Inside each spray nozzle of a wafer rinser sits a small insert that must make the water leave as a full cone, at about 1 l/min and 2.1 bar. The nozzle offers a round seat of 4 mm bore and 3 mm length, entered past a bead of 3.8 mm bore; at its far end a shoulder narrows to a 3.4 mm swirl chamber, which leads to a 1.5 mm orifice. Water, and later nitrogen at up to 2.4 bar, always flows toward the orifice, nothing may shed particles or rust, and with eight nozzles in each of 200 machines we need 1,600 a year.

Water that only swirls leaves as a hollow cone, so the insert needs a swirl and a straight jet. Two slots, 1.4 mm wide and slanted 30 degrees, spin the water, and a 0.8 mm hole through the middle fills the cone.

The slots leave a 2.2 mm web, with 0.7 mm of wall on either side of the jet. Where they open into the 3.4 mm chamber they pass about 0.5 mm² each. With the jet's 0.5 mm² that makes 1.5 mm², a little less than the orifice's 1.8, so insert and orifice set the flow together, and it has to be tested.

At 4.08 mm the body is a press fit in the seat. Its 0.2 mm chamfers narrow the ends to 3.68 mm, which enters the bead. In use the pressure holds it on the shoulder, with at most π/4 × 4² × 0.24 = 3 N.

1,600 a year justify a mould. PVDF keeps the water clean, and with the tool parted along the axis each half forms one slot. A pin forms the jet.

CAD program (OpenSCAD, mm):

```openscad
// Nozzle vane. Two slanted slots spin the water, and a jet through the middle fills the cone

$fn = 96;
eps = 0.01;

VANE_D = 4;
VANE_L = 3;
VANE_GRIP = 0.08;
VANE_SLOT = 1.4;
VANE_SLANT = 30;
VANE_WEB = 2.2;
VANE_JET = 0.8;
edge = 0.2;


// A closed profile of [diameter, z], revolved about z.
module turned(profile) {
    rotate_extrude()
        polygon([for (p = profile) [p[0] / 2, p[1]]]);
}


// A shaft of diameter d, centred on the origin, with both ends chamfered.
module shaft(d, length, edge) {
    turned([
        [0, -length / 2],
        [d - 2 * edge, -length / 2],
        [d, -length / 2 + edge],
        [d, length / 2 - edge],
        [d - 2 * edge, length / 2],
        [0, length / 2]
    ]);
}


module vane() {
    difference() {
        shaft(VANE_D + VANE_GRIP, VANE_L, edge);
        for (a = [0, 180])
            rotate([0, 0, a])
                translate([(VANE_WEB + VANE_D) / 2, 0, 0])
                    rotate([VANE_SLANT, 0, 0])
                        cube([VANE_D, VANE_SLOT, 2 * VANE_L], center = true);
        cylinder(d = VANE_JET, h = VANE_L + 2 * eps, center = true);
    }
}

vane();
```
